- Ends a 10 mm stainless tube, 8 mm inside, with a male thread. It is used twice on a paint sprayer's drain line, so 16,000 are needed a year.
- First place: an M12 × 1.25 port in an aluminium manifold, threaded 9 mm deep, fed by a 5 mm drilling.
- Second place: a moulded plastic spout with an M12 × 1.25 thread, 12 mm deep.
- Both neighbours have a flat face round the thread to tighten against.
- The tube joint is permanent and must not leak or turn.
- Pressure in the line is about 2 bar, as its end is open.
- Carries paint, water and solvent; gets knocked when the painter moves the line from pail to pail.

One shape serves both places, since thread and tube are the same. It is turned from 303 stainless bar, which resists the paint and can be silver-soldered to the tube.

The tube goes 8 mm deep into a 10.1 mm socket. That leaves 0.05 mm all round, a gap that draws the solder in, and the socket's floor sets the depth. The wall round it is 2.2 mm, so a knock bends the tube before the fitting.

The thread end is 8 mm long and stays short of the bottom of the 9 mm port. A 2 mm relief behind the thread lets the shoulder pull down flat. The bore is 6 mm, wider than the 5 mm drilling that feeds it, and leaves 2 mm of wall at the relief.

A hexagon of 16 mm takes a spanner, so the tube itself is never used to tighten the joint.

The model, in FreeCAD:

```python
"""Drain fitting."""

import math
import FreeCAD as App
import Part
from FreeCAD import Vector

FITTING_HEX, FITTING_L, FITTING_SOCKET = 16, 16, 8

# (diameter, z)
outside = [(10.2, -8), (12, -7.1), (12, -2), (10, -2), (10, 0), (15.5, 0), (18.6, 0.9), (18.6, 12), (14.5, 13), (14.5, FITTING_L)]
inside = [(6, -8), (6, FITTING_L - FITTING_SOCKET), (10.1, FITTING_L - FITTING_SOCKET), (10.1, FITTING_L)]

profile = [Vector(d / 2, 0, z) for d, z in [*outside, *reversed(inside)]]
turned = Part.Face(Part.makePolygon(profile + profile[:1])).revolve(Vector(0, 0, 0), Vector(0, 0, 1), 360)

radius = FITTING_HEX / math.sqrt(3)
corners = [
    Vector(radius * math.cos(math.radians(a)), radius * math.sin(math.radians(a)), -99)
    for a in range(0, 360, 60)
]
hexagon = Part.Face(Part.makePolygon(corners + corners[:1])).extrude(Vector(0, 0, 2 * 99))

result = turned.common(hexagon)
Part.show(result)
```
